A cable guard tube stands upright in the middle of a robot's base, and I need the part that keeps it from creeping upward.

The tube's foot is a collar of 136 mm diameter, pressed into a recess so that its top is flush with the base's machined floor. Take that floor as zero height. Above it the tube is 120 mm in diameter. The floor has four M5 threads, 10 mm deep, on a 154 mm circle, at 45° to the main axes. Gears turn 10 mm above the floor, and nothing may touch them.

The press fit already carries the drag of a shaft seal, so there is no steady load. The part lies in gear oil. Quantity: 1,000 a year.

With no steady load, a flat keeper is enough, so this is a ring cut from 3 mm S235 sheet, deburred and blackened.

Height decides the thickness. An M5 cap screw has a 5 mm head, so ring and head stand 8 mm high and leave 2 mm under the gears.

The 122 mm bore passes the tube with 1 mm all round, so the ring cannot rub on it or push it off centre. It still covers the 136 mm collar by 7 mm all round. The outside is 170 mm, which leaves about 5 mm of metal beyond the four 5.5 mm screw holes. The ring has no bends, threads or machined faces, and it fits either way up.

The model, in CadQuery:

```python
"""Collar ring."""

import cadquery as cq

CLEAR = {3: 3.4, 4: 4.5, 5: 5.5, 6: 6.6, 8: 9, 10: 11, 12: 13.5, 16: 17.5, 20: 22, 24: 30}

FRAME_SEAL_BORE = 120
COLLAR_RING_SCREWS = 154  # bolt circle, four screws evenly spaced astride X
PLATE = 3

keeper = (
    cq.Workplane("XY")
    .circle(170 / 2)
    .circle((FRAME_SEAL_BORE + 2) / 2)
    .extrude(PLATE)
    .cut(
        cq.Workplane("XY")
        .polarArray(COLLAR_RING_SCREWS / 2, 45, 360, 4)
        .circle(CLEAR[5] / 2)
        .extrude(PLATE)
    )
)

result = keeper
```
